An energy chain feeds the spindle of a router and rises in a loop beside it. Its fixed end needs a support on the carriage's horizontal shelf. The chain is 64 mm wide, and its end link is 50 mm long and stands upright, with its lower edge 100.5 mm above the shelf. The link bears on a plane that faces rearward, 44 mm behind the carriage's upright plate. Two M5 screws enter from behind, 15 mm either side of the chain's centreline and 125.5 mm above the shelf.

The shelf has two M6 threads, 18 mm either side of that centreline and 30 mm in front of the link's plane. Loop and cables weigh about 2.5 kg, centred up to 340 mm above the shelf, and are shaken at up to 22 m/s² sideways and 5 m/s² fore and aft. 120 are needed a year.

Shelf and link stand at right angles, so this is a folded angle: laser-cut from 5 mm S235, bent once and powder-coated. It is 64 mm wide, like the chain, so the link is backed over its full width.

The upright is 155 mm high and ends 4.5 mm above the link. The foot points forward under the loop and is 42 mm long, which leaves a gap of 2 mm before the carriage's plate. A foot of the full 44 mm would leave none for the powder coat and the tolerances, and could bind on the plate before its holes meet the threads. From the holes' centres to the foot's edge there are 12 mm. Two 6.6 mm holes take its screws.

I choose 5 mm so that the M5 screws have one diameter of thread in the plate itself. That saves nuts on a face that is hard to reach behind. It is strong enough too. Fore and aft, the upright's weak way, 2.5 kg at 5 m/s² is 13 N, and 13 x 340 / 267 gives 17 MPa at the bend. Sideways is harder on the foot: 2.5 kg at 22 m/s² is 55 N, and 55 x 340 = 18,700 N mm twists the foot between the bend and its screws. 3 x 18,700 / (64 x 5²) gives 35 MPa in shear, which counts like 61 MPa in tension. Both are well within mild steel for a load that reverses all day.

The part in build123d (millimetres):

```python
"""Chain post."""

from collections import namedtuple
from build123d import *

UP = (0, 0, 1)
LEFT = (-1, 0, 0)
BACK = (0, 1, 0)
FRONT = (0, -1, 0)
SHEET_T, BEND_R = 2, 2
CLEARANCE = {3: 3.2, 4: 4.5, 5: 5.5, 6: 6.6, 8: 9, 10: 11, 12: 13.5}
BED_HALF = 960
BED_FLOOR = 200
PAD_T = 19.5
TROUGH_X = 1105
BLOCK_H = 40
PLATE_T = 20
HEAD_X = 65
SPINDLE_Y = 3150
SPINDLE_OFFSET, SPACER_T, CARRIAGE_T = 72, 30, 25
SLIDE_Y = SPINDLE_Y + SPINDLE_OFFSET
Z_RAIL_Y = SLIDE_Y + PLATE_T + SPACER_T + BLOCK_H
X_RAIL_Y = Z_RAIL_Y + CARRIAGE_T + BLOCK_H
Y_RAIL_X = BED_HALF + PAD_T
BEAM_BOX = (250, 300, 8)
BEAM_Y, BEAM_Z = X_RAIL_Y + PAD_T + BEAM_BOX[0] / 2, 1350
BEAM_TOP = BEAM_Z + BEAM_BOX[1] / 2
BEAM_BACK = BEAM_Y + BEAM_BOX[0] / 2
UPRIGHT_X = Y_RAIL_X + BLOCK_H
UPRIGHT_OUT = UPRIGHT_X + PAD_T
TRAY_Z = 1330
TRAY_W = 112
SHELF_Z = BEAM_TOP + PAD_T + BLOCK_H
LINK = 50
CHAIN_H = 36
Z_CHAIN_W = 64
BRACKET_T = 5
Z_CHAIN_X = -200
Z_CHAIN_Y = [SLIDE_Y - BRACKET_T - CHAIN_H / 2 + y for y in (0, 200)]
Screws = namedtuple("Screws", "head d length spots locked", defaults=[False])  # a spot lies on the work under the head, its z pointing out; locked: by a washer
BELOW = (Align.CENTER, Align.CENTER, Align.MAX)
CUT = Mode.SUBTRACT


def frame(x, y, z, out=UP, along=None):
    return Location(Plane((x, y, z), x_dir=along, z_dir=out))


def lengthwise(x, y, z, side=1):
    """A frame whose x runs along the bed, and whose -y points outward on that side."""
    return frame(x, y, z, UP, (0, side, 0))


def spots(places, points, z, below=False):
    """Spots at points (x, y) and height z of each place; below: the head looks along -z."""
    return [at * Pos(x, y, z) * Rot(180 * below, 0, 0) for at in places for x, y in points]


def within(at, places):
    return [at.inverse() * place for place in places]


def hole(at, places, d, depth):
    with Locations(*within(at, places)):
        Cylinder(d / 2, depth, align=BELOW, mode=CUT)


def clear(at, *sets):
    """Clearance holes for these screws, in the piece that stands at the place given."""
    for screws in sets:
        hole(at, screws.spots, CLEARANCE[screws.d], screws.length)


def tap(at, *sets):
    """Threads through a wall or plate."""
    for screws in sets:
        hole(at, screws.spots, screws.d, screws.length + 20)


def folded(on, line, z0, z1, t=SHEET_T, r=BEND_R):
    """Folded sheet: one of its faces follows the line, and the metal lies to the left of it."""
    line = [Vector(p) for p in line]
    ways = [(b - a).normalized() for a, b in zip(line, line[1:])]
    lefts = [Vector(-w.Y, w.X) for w in (ways[0], *ways, ways[-1])]
    other = [p + (a + b) * t / (1 + a.dot(b)) for p, a, b in zip(line, lefts, lefts[1:])]
    with BuildSketch() as section:
        Polygon(*line, *other[::-1], align=None)
        for k in range(1, len(line) - 1):
            turns_left = ways[k - 1].cross(ways[k]).Z > 0
            for corner, radius in ((line[k], r + t * turns_left), (other[k], r + t * (not turns_left))):
                fillet(section.vertices().sort_by_distance(corner)[0], radius)
    extrude(on.offset(z0) * section.sketch, z1 - z0, dir=on.z_dir)


TROUGH_FLOOR = BED_FLOOR + SHEET_T
DRAG_AT = Pos(UPRIGHT_OUT, 3365, 505)
SHELF_TOP = SHELF_Z + PLATE_T
X_CHAIN_Y = BEAM_BACK + TRAY_W / 2 + 2
Y_CHAIN_AT = [lengthwise(TROUGH_X, 2050, TROUGH_FLOOR), DRAG_AT * lengthwise(TROUGH_X - UPRIGHT_OUT, -LINK / 2, BRACKET_T)]
X_CHAIN_AT = [frame(-120, X_CHAIN_Y, TRAY_Z + SHEET_T, UP, LEFT), frame(HEAD_X - 180, X_CHAIN_Y, SHELF_TOP, UP, LEFT)]
Z_CHAIN_AT = [
    frame(HEAD_X + Z_CHAIN_X, Z_CHAIN_Y[1] - CHAIN_H / 2, 1680, BACK, UP),
    frame(HEAD_X + Z_CHAIN_X, Z_CHAIN_Y[0] + CHAIN_H / 2, 1700, FRONT, UP),
]
CHAIN_HOLES = [(LINK / 2, -15), (LINK / 2, 15)]
Y_CHAIN_SCREWS, X_CHAIN_SCREWS, Z_CHAIN_SCREWS = [Screws("Button", 5, 10, spots(at, CHAIN_HOLES, 3)) for at in (Y_CHAIN_AT, X_CHAIN_AT, Z_CHAIN_AT)]
CHAIN_POST_AT = Pos(HEAD_X + Z_CHAIN_X, Z_CHAIN_Y[1] - CHAIN_H / 2, SHELF_TOP)
CHAIN_POST_SCREWS = Screws("Cap", 6, 16, spots([CHAIN_POST_AT], [(-18, -30), (18, -30)], BRACKET_T))

with BuildPart() as post:
    folded(Plane.YZ, [(-42, 0), (0, 0), (0, 155)], -Z_CHAIN_W / 2, Z_CHAIN_W / 2, BRACKET_T, BRACKET_T)  # the foot ends 2 short of the carriage's plate
    clear(CHAIN_POST_AT, CHAIN_POST_SCREWS)
    tap(CHAIN_POST_AT, Z_CHAIN_SCREWS)

result = post.part
```
